Two upright panels, one each side, tie a drone's battery tray to its hull and stiffen the tray's forward rails. A 0.45 kg camera unit hangs from these between y = -211 and -99. Datum: y aft from midway among the rotors, z up from the floor, in mm.

The lower deck's top is at z = 120, the upper deck's at 161.5, and the tray's underside at 189. The rails begin at y = -233 and the lower deck at -66. The upper deck begins at -35.5 in the panels' line, but reaches forward to -59.9 between them. Slots 2.1 wide and 11.8 long over their round ends, for 10 mm tabs of 2 mm sheet, wait in the tray at y = -217, -157, -97, -5, 71 and 125, in the upper deck at 15, 65 and 110, and in the lower deck at -50. The tray is 2 thick, the decks 1.5.

Keep clear of a screw head on the upper deck at y = -14, 7 across and 2.2 high, and of a 38 mm strap, 1.2 thick, under the tray at y = 42. A finger must pass through at y = 95. We need 120 a year.

What the rails lack is depth, so the panel gives it to them. It is 8 mm deep at the tip and grows to the full 69 mm where it reaches the lower deck, following the bending moment of the hanging camera. The load is small, so 2 mm phenolic laminate is enough, routed from sheet.

Tabs on the edges drop into the waiting slots and locate the panel without brackets. Epoxy along the upper edge joins it to the tray, so that rail and panel bend as one. The tabs in the decks stay dry: four screws through the tray, into posts on the upper deck, hold it all down. Each tab root has a 1.8 mm round relief, because a cutter can't leave a sharp inner corner and the panel must seat flat.

Aft of the wedge, a band 27.5 mm high fills the space between upper deck and tray. It has a 3 mm high notch over the screw head, and one 40 mm wide and 2.5 mm deep for the strap. The finger opening is 32 x 20. Two more openings lighten the wedge and leave a 10 mm strip along the rail.

The model, in build123d:

```python
"""Side plate, drawn flat: x is the brief's y, y is its z, and the thickness runs along z."""

import math
from build123d import *

PLATE, HULL_PLATE = 2, 1.5
TAB = 10
RELIEF = 1.8  # cutter relief at the roots of tabs
SIDES = (-1, 1)
DECK_Z = 120
POST_L = 40
TOP_Z = DECK_Z + POST_L
BAY_Z = TOP_Z + HULL_PLATE
BAY_H = 27.5
TRAY_Z = BAY_Z + BAY_H
HULL_FRONT = -66
RAIL_TIP = -233
GUSSET_REAR, BAND_REAR = -37, 143
TRAY_TABS, BAND_TABS, GUSSET_TAB = (-217, -157, -97, -5, 71, 125), (15, 65, 110), -50
STRAP_Y = 42
STRAP_W = 38
SWEEP = 34
ROOT_X = 68.5
ROOT_Y = -7.4
HINGE_LEAD = 8  # a front arm's hinge, whose screw head the notch clears, stands ahead of the arm's axis
FINGER_AT, FINGER_W, FINGER_H = (43, 95), 32, 20  # the finger opening; of its place, only y = 95 is used here


def turned(x, y, angle, about=(0, 0)):
    c, s = math.cos(math.radians(angle)), math.sin(math.radians(angle))
    return about[0] + x * c - y * s, about[1] + x * s + y * c


def wing(along, behind, side=1):
    """The point in plan that lies so far along a front arm and so far behind its axis."""
    x, y = turned(along, behind, -SWEEP, (ROOT_X, ROOT_Y))
    return side * x, y


HINGES = [wing(0, -HINGE_LEAD, s) for s in SIDES]


def outline(points, radius, mode=Mode.ADD):
    """A polygon with rounded corners."""
    face = Face(Wire.make_polygon([Vector(p) for p in points]))
    face = face.fillet_2d(radius, face.vertices())
    add(face if face.normal_at().Z > 0 else -face, mode=mode)


def holes(points, d):
    with Locations(*points):
        Circle(d / 2, mode=Mode.SUBTRACT)


def windows(points, w, h, radius=2):
    with Locations(*points):
        RectangleRounded(w, h, radius, mode=Mode.SUBTRACT)


def tabs(points, length=PLATE):
    """Tabs on edges that run along x, with a relief at each root."""
    with Locations(*points):
        Rectangle(TAB, 2 * length)
    holes([(x + s * (TAB + RELIEF) / 2, y) for x, y in points for s in SIDES], RELIEF)


with BuildPart() as plate:
    with BuildSketch():
        notch, hinge = STRAP_W / 2 + 1, HINGES[0][1]
        outline([(RAIL_TIP + 2, TRAY_Z), (RAIL_TIP + 2, TRAY_Z - 8), (HULL_FRONT + 2, DECK_Z), (GUSSET_REAR, DECK_Z), (GUSSET_REAR, BAY_Z),
                 (hinge - 5, BAY_Z), (hinge - 4, BAY_Z + 3), (hinge + 4, BAY_Z + 3), (hinge + 5, BAY_Z), (BAND_REAR, BAY_Z), (BAND_REAR, TRAY_Z),
                 (STRAP_Y + notch + 1, TRAY_Z), (STRAP_Y + notch, TRAY_Z - 2.5), (STRAP_Y - notch, TRAY_Z - 2.5), (STRAP_Y - notch - 1, TRAY_Z)], 1)
        tabs([(y, TRAY_Z) for y in TRAY_TABS])
        tabs([(y, BAY_Z) for y in BAND_TABS] + [(GUSSET_TAB, DECK_Z)], HULL_PLATE)
        outline([(-185, 179), (-128, 156), (-128, 179)], 3, Mode.SUBTRACT)
        outline([(-119, 179), (-119, 152), (-74, 135), (-74, 179)], 4, Mode.SUBTRACT)
        windows([(FINGER_AT[1], BAY_Z + BAY_H / 2)], FINGER_W, FINGER_H, 6)
    extrude(amount=PLATE)

result = plate.part
```
